An arm on a tillage robot is a welded box, 100 deep, that carries a driven roller on one side. This part is the wall on the side away from the roller. The shop needs 4 a year.

Datum: the axis of the arm's cross tube; x runs down the arm to the roller axle at x = 405.
- The cross tube, 90 x 90, butts against the inner face at x = 0 and is welded there.
- Edge plates, 5 thick, close the box between this wall and the opposite one.
- The motor's plugs are reached through this wall at x = 405. A round hatch, 160 across, closes the opening with six M5 screws on a 140 circle, the first on the x axis. Its seal covers 116 to 160.
- Load: up to 45 kN of push or pull along the arm.
- With the arm at 52° to the ground, nothing may reach more than 140 below the axle.

One end of this wall must hold a 90 mm tube and the other a 160 mm hatch, so the plate tapers. It is 114 wide at the head and 192 at the nose. At the axle that makes 180, which leaves 10 beyond the hatch on each side.

It is laser-cut from 5 mm S355. The opening is 116, to match the seal. That makes the axle line the weakest section: 180 - 116 = 64 mm of width remains, and 45 kN over 64 x 5 mm gives about 140 MPa. At the tube the full width of 122 sees 74 MPa.

The six M5 threads are tapped straight into the plate, whose 5 mm gives six turns, so no nuts are needed inside the closed box. The plate ends 86 past the axle, 6 beyond the hatch's edge. Its lowest corner is then 127 below the axle with the arm at 52°.

The model, in build123d:

```python
"""Arm outer plate."""

import math
from build123d import *

def sin(degrees):
    return math.sin(math.radians(degrees))


def cos(degrees):
    return math.cos(math.radians(degrees))


def circle(diameter, count, start=0):
    return [(diameter / 2 * cos(start + 360 * i / count), diameter / 2 * sin(start + 360 * i / count)) for i in range(count)]


PLATE = 5
PORT_D = 116
HATCH_HOLES = circle(140, 6)
ARM_L = 405
ARM_HEAD, ARM_NOSE, ARM_HEAD_W, ARM_NOSE_W = 55, 86, 114, 192


def outline(points):
    face = Face(Wire.make_polygon([Vector(p) for p in points]))
    return face if face.normal_at().Z > 0 else -face


def holes(points, diameter, plane=Plane.XY, depth=None):
    """Drills the part being built: right through, or to a depth from the plane."""
    with Locations(*[plane * Pos(p) for p in points]):
        Hole(diameter / 2, depth)


def arm_outline():
    return outline([(-ARM_HEAD, -ARM_HEAD_W / 2), (ARM_L + ARM_NOSE, -ARM_NOSE_W / 2), (ARM_L + ARM_NOSE, ARM_NOSE_W / 2), (-ARM_HEAD, ARM_HEAD_W / 2)])


with BuildPart() as plate:
    extrude(arm_outline(), PLATE)
    holes([(ARM_L, 0)], PORT_D)
    holes([(ARM_L + x, y) for x, y in HATCH_HOLES], 5)

result = plate.part
```
